A target drone's body is closed by a belly skin and two upper skins, all 1.5 mm aluminium, that meet edge to edge along each flank. We need the piece that backs the left seam from 1,000 to 3,014 mm aft of the nose tip. The body's half width there grows from 165 mm to 228 at 1,700, 368 at 2,400 and 447 at 2,850, while the back flattens.

Aft of 2,312 the upper skin must come off. It has twelve M4 screws at 59 mm pitch from 2,345, each 18 mm inboard of the widest line. A 10 mm thick tank bow, front face at 2,550 and reaching 374 mm from the centre line, has to lift straight out past your part. The seam passes about 15 N/mm of shear in a 9 g turn. Sixty a year, used outdoors.

The strap must follow a flank that curves both ways, so I press it from 1.5 mm 5052 sheet, the same as the skins it joins, and paint it. It lies one glue line inside them.

It reaches 18 mm below the seam and 38 mm above. The lower lap is only bonded: 15 N/mm over 18 mm is 0.8 MPa, easy for epoxy. The upper lap has to reach past the screw row. Further aft the back flattens and a 38 mm rise would run far inboard, so I trim the strap to 34 mm in plan. The trim line starts at 1,750 mm but cuts metal only from about 2,400; ahead of that the 38 mm rise keeps the strap narrower.

Each screw takes 15 × 59 = 885 N. Twelve 6.1 mm holes take the barrels of bonded anchor nuts, so the deck can be unscrewed from outside. For the tank bow I cut an 18 mm wide notch, 4 mm clear on each side and 2 mm beyond the bow's end.

CAD program (CadQuery, mm):

```python
"""Left chine strap."""

import math
import cadquery as cq

TOP, BOTTOM = 1, -1
RIGHT = 1
BODY_ROWS = [
    (0, 0, 0, 0, 0, 0),
    (100, 64, 41, 48, 41, 48),
    (400, 122, 101, 86, 101, 86),
    (950, 162, 167, 116, 150, 114),
    (1700, 228, 205, 162, 117, 110),
    (2400, 368, 192, 190, 71, 76),
    (2850, 447, 160, 182, 61, 62),
    (3100, 507, 134, 163, 57, 56),
    (3350, 620, 108, 136, 56, 55),
    (3600, 735, 80, 102, 43, 42),
    (3830, 835, 44, 56, 22, 22),
    (4020, 915, 1, 1, 1, 1),
]
SPINE_WIDTH = 260  # the raised middle fades into the wing over this half width
TRAILING_EDGE = 4020
ROOT_Y = 500
WALL = 1.5
BOND = 0.1
SKIRT = 20  # a skin's pattern runs on this far under the parting plane
BAND_DEPTH = 2 * WALL + BOND
NUT_HOLE = 6.1
RING_FRAME_X = 1000
BAY_FRAME_X = 1750
CRADLE_XS = (2550, 3020)
CRADLE_T = 10
CRADLE_OUT = 28
CHINE_RUN, CHINE_ZS, CHINE_LAP = (RING_FRAME_X, 3014), (-18, 38), 34  # a strap backs the seam of belly and decks: its ends, its edges' heights and its width in plan
CABLE_HOLES = {"front cradle": (346, 0)}
CHINE_SCREW_XS, CHINE_SCREW_IN = range(2345, 3000, 59), 18


def tan(degrees):
    return math.tan(math.radians(degrees))


def steps(start, end, count):
    return [start + (end - start) * k / count for k in range(count + 1)]


def faired(rows):
    """A batten through each column of the rows, as a function of the first column."""
    xs, columns = [row[0] for row in rows], []
    h = [b - a for a, b in zip(xs, xs[1:])]
    for ys in list(zip(*rows))[1:]:
        bend = [0.0] * len(xs)
        for _ in range(40):
            for i in range(1, len(h)):
                kink = (ys[i + 1] - ys[i]) / h[i] - (ys[i] - ys[i - 1]) / h[i - 1]
                bend[i] = (6 * kink - h[i - 1] * bend[i - 1] - h[i] * bend[i + 1]) / (2 * (h[i - 1] + h[i]))
        columns.append((ys, bend))
    known = {}

    def row_at(x):
        if x not in known:
            i = min(max(sum(start <= x for start in xs) - 1, 0), len(h) - 1)
            b = (x - xs[i]) / h[i]
            a = 1 - b
            known[x] = [a * ys[i] + b * ys[i + 1] + ((a ** 3 - a) * m[i] + (b ** 3 - b) * m[i + 1]) * h[i] ** 2 / 6 for ys, m in columns]
        return known[x]

    return row_at


class Skin:
    """A surface in two halves. point(s, a, side) lies at station s on the axis `along`; a runs from -1 to 1 across the half; the halves part along the axis `up`."""

    def __init__(self, point, along, up, count=28):
        self.point, self.along, self.up, self.across, self.count = point, along, up, 3 - along - up, count

    def cross(self, s, a, side):
        p = self.point(s, a, side)
        u = [q - r for q, r in zip(self.point(s + 1e-4, a, side), p)]
        v = [q - r for q, r in zip(self.point(s, a + 1e-6, side), p)]
        return u[1] * v[2] - u[2] * v[1], u[2] * v[0] - u[0] * v[2], u[0] * v[1] - u[1] * v[0]

    def normal(self, s, a, side):
        n = self.cross(s, a, side)
        outward = math.copysign(1, self.cross(s, 0, side)[self.up] * side) / math.hypot(*n)
        return [outward * q for q in n]

    def under(self, s, a, side, depth):
        """The point of station s that lies so deep under the surface."""
        t = s
        for _ in range(6):
            p = [q - depth * n for q, n in zip(self.point(t, a, side), self.normal(t, a, side))]
            t += s - p[self.along]
            if abs(s - p[self.along]) < 1e-3:
                break
        p[self.along] = s
        return p

    def find(self, s, across, side):
        low, high = -1, 1
        for _ in range(22):
            a = (low + high) / 2
            low, high = (a, high) if self.point(s, a, side)[self.across] < across else (low, a)
        return a

    def spot(self, s, across, side=TOP):
        """A place on the surface, with z pointing out of it."""
        a = self.find(s, across, side)
        out = cq.Vector(*self.normal(s, a, side))
        return cq.Plane(cq.Vector(*self.point(s, a, side)), cq.Vector(1, 0, 0) - out * out.x, out)

    def half(self, stations, side, depth, skirt):
        """All that lies deeper than depth in one half; a skirt carries it on past the parting plane."""
        wires = []
        for s in stations:
            points = [self.under(s, a, side, depth) for a in steps(-1, 1, self.count)]
            corners = []
            for end, way in ((points[-1], 1), (points[0], -1)):
                corner = list(end)
                corner[self.up], corner[self.across] = -side * skirt, end[self.across] + way * skirt * tan(4)
                corners.append(corner)
            rim = [cq.Vector(*p) for p in (points[-1], *corners, points[0])]
            curve = cq.Edge.makeSpline([cq.Vector(*p) for p in points], parameters=list(range(len(points))))
            wires.append(cq.Wire.assembleEdges([curve, *(cq.Edge.makeLine(a, b) for a, b in zip(rim, rim[1:]))]))
        return cq.Solid.makeLoft(wires)


body_row = faired([(math.sqrt(row[0]), *row[1:]) for row in BODY_ROWS])


def body_point(x, a, side):
    width, back, belly, back_edge, belly_edge = body_row(math.sqrt(x))
    crown, edge = (back, back_edge) if side == TOP else (belly, belly_edge)
    y = width * math.sin(a * math.pi / 2)
    return x, y, side * math.cos(a * math.pi / 2) * (edge + (crown - edge) * math.exp(-(y / SPINE_WIDTH) ** 2))


def chine_point(x, a, side):
    """The body's flank by its height."""
    low, high = CHINE_ZS
    z, width = (low + high) / 2 + a * ((high - low) / 2 + 6), body_row(math.sqrt(x))[0]
    turn = 0.8
    for _ in range(12):
        full = abs(body_point(x, turn, TOP if z > 0 else BOTTOM)[2]) / math.cos(turn * math.pi / 2)
        turn = min(math.acos(abs(z) / full) * 2 / math.pi, 1 - 1e-9)
    return x, side * width * math.sin(turn * math.pi / 2), z


HULL = Skin(body_point, 0, 2)
CHINE = Skin(chine_point, 0, 1, 20)


def chine_room(side, depth, past=SKIRT):
    return CHINE.half(steps(CHINE_RUN[0] - past, CHINE_RUN[1] + past, 24), side, depth, past)


CHINE_SPOTS = [HULL.spot(x, body_row(math.sqrt(x))[0] - CHINE_SCREW_IN) for x in CHINE_SCREW_XS]
CRADLE_END = CABLE_HOLES["front cradle"][0] + CRADLE_OUT


def chine_edge(x):
    return body_row(math.sqrt(x))[0] - CHINE_LAP


def make_right_chine_strap():
    band = cq.Workplane(origin=(0, 0, CHINE_ZS[0])).box(
        3 * TRAILING_EDGE, 2 * ROOT_Y, CHINE_ZS[1] - CHINE_ZS[0], centered=(True, True, False)
    )
    inboard = (
        cq.Workplane("XY")
        .spline([(x, chine_edge(x)) for x in steps(BAY_FRAME_X, CHINE_RUN[1] + SKIRT, 12)])
        .lineTo(CHINE_RUN[1] + SKIRT, 0)
        .lineTo(BAY_FRAME_X, 0)
        .close()
        .extrude(60, both=True)
    )
    # the tank's bow lifts out here
    notch = (
        cq.Workplane(origin=(CRADLE_XS[0] + CRADLE_T / 2, CRADLE_END + 2 - CHINE_LAP / 2, 0))
        .rect(CRADLE_T + 8, CHINE_LAP)
        .extrude(60, both=True)
        .edges("|Z")
        .fillet(4)
    )
    strap = (
        cq.Workplane(obj=chine_room(RIGHT, WALL + BOND, 0))
        .cut(cq.Workplane(obj=chine_room(RIGHT, BAND_DEPTH)))
        .intersect(band)
        .cut(inboard)
        .cut(notch)
    )
    for spot in CHINE_SPOTS:
        strap = strap.cut(cq.Workplane(spot).circle(NUT_HOLE / 2).extrude(-6))
    return strap


result = make_right_chine_strap().mirror("XZ")
```
